A carrier in a pump's drive travels 252 mm up and down, and this piece rides on it to trip an optical sensor 2 mm before either end. Heights count from the carrier's underside at its lowest position, x from the screw's axis: the carrier offers a flat rear face 40 mm behind the axis, 24 mm wide between rounded corners and 20 mm high, with M3 threads at x ±6, 10 mm up. The sensors are fixed to the frame at heights of −7 and 253 mm; their slots are 5 mm wide, centred 41 mm behind the axis, with arms from x 28.5 and the slot's floor at x 37.5. The heads of their fixing screws, 9.5 mm above and below each sensor's centre, reach in to x 35.85. It bears no load, works near greased parts, and 400 a year are wanted.

The two sensors set the blade's height. Its lower edge must reach −7 when the carrier is 2 mm up, and its upper edge 253 when the carrier is 250 up. So the blade runs from 9 mm below the carrier's underside to 3 mm above it, 12 mm in all.

Flat sheet is enough: 1.5 mm DC01, laser-cut and zinc plated, with no bend. Screwed to the carrier's rear face it lies from 40 to 41.5 mm behind the axis, which leaves 1.5 and 2 mm to the walls of the slot.

The blade ends at x 34.5, so it enters the slot by 6 mm and stays 3 mm off its floor and 1.35 mm off the heads of the sensors' screws. The taller part that holds it ends at x 26, 2.5 mm short of the sensors' arms, and can pass them. Two 3.4 mm holes take the M3 screws, and all corners are rounded by 1 mm.

The part in build123d (millimetres):

```python
"""Flag, drawn lying flat: x from the screw's axis, y up from the carrier's underside; the face at z = 1.5 bears on the carrier."""

from build123d import *

CLEAR = {3: 3.4, 4: 4.5, 5: 5.5, 6: 6.6, 8: 9}
SHEET = 1.5
FLAG_SCREWS = [(-6, 10), (6, 10)]
FLAG = [(-11, 4), (18, 4), (18, -9), (34.5, -9), (34.5, 3), (26, 3), (26, 16), (-11, 16)]


def outline(points, plane=Plane.XZ):
    """A closed sketch; a third number rounds that corner."""
    with BuildSketch() as sketch:
        Polygon(*[p[:2] for p in points], align=None)
        for x, y, radius in [p for p in points if len(p) == 3]:
            fillet(sketch.vertices().sort_by_distance((x, y, 0))[0], radius)
    return plane * sketch.sketch


def holes(places, d, depth=None):
    with Locations(*places):
        Hole(d / 2, depth)


with BuildPart() as flag:
    extrude(outline([(*p, 1) for p in FLAG], Plane.XY), SHEET)
    holes(FLAG_SCREWS, CLEAR[3])

result = flag.part
```
